Between a gearmotor and the clutch of a slowly turning camera, this middle piece must pass up to 1.6 N m at 10 rpm while the two axes stand as much as 0.5 mm apart, without pushing either hub endways. The aluminium hubs are 34 mm across with faces 10.8 mm apart; each has a straight tenon 12 mm wide and 3.5 mm high with 0.8 mm chamfers at its tip, the two at right angles, and the upper tenon is bored away inside 20.4 mm. From the lower face as datum a 9 mm nose rises 6.3 mm on the axis, and a 7.6 mm screw head hangs 2.5 mm below the upper face, and its 12 mm washer 0.25 mm. It runs dry in a sealed case, and 20 are needed a year.

An offset between two tenons is taken up by sliding, so I choose acetal, which slides on aluminium without grease. The body is a turned ring, 34 mm across and 10 mm thick; that leaves 0.8 mm of float between the hubs, so it passes no thrust.

A slot is milled across each face, at right angles to the other. Each is 12.06 mm wide, for little backlash, and 3.8 mm deep, so a tenon never bottoms. The web between them is 2.4 mm. Lead-ins of 0.8 mm help the hubs find their slots when the drive is closed up blind.

The bored-out upper tenon is the tight spot. There 1.6 N m puts 66 N on each flank, over about 8.4 mm², or 8 MPa, which acetal stands at this speed. The 14 mm bore clears the nose, the screw head and its washer, even with the axes 0.5 mm apart.

The model, in build123d:

```python
"""Coupling slider."""

from build123d import *

COUPLING_D = 34
TENON_LEAD = 0.8
SLIDER_T = 10
SLIDER_BORE = 14
SLIDER_SLOT = (12.06, 3.8)
UP = (Align.CENTER, Align.CENTER, Align.MIN)
CUT = Mode.SUBTRACT


def disc(d, low, high, mode=Mode.ADD):
    with Locations((0, 0, low)):
        Cylinder(d / 2, high - low, align=UP, mode=mode)


wide, deep = SLIDER_SLOT
flank = [(wide / 2 + TENON_LEAD, 0), (wide / 2, TENON_LEAD), (wide / 2, deep)]
with BuildPart() as slider:
    disc(COUPLING_D, 0, SLIDER_T)
    disc(SLIDER_BORE, 0, SLIDER_T, CUT)
    for plane in (Plane.YZ, Plane((0, 0, SLIDER_T), x_dir=(1, 0, 0), z_dir=(0, 1, 0))):
        with BuildSketch(plane):  # a slot with a lead-in
            Polygon(*flank, *[(-u, v) for u, v in reversed(flank)], align=None)
        extrude(amount=COUPLING_D, both=True, mode=CUT)

result = slider.part
```
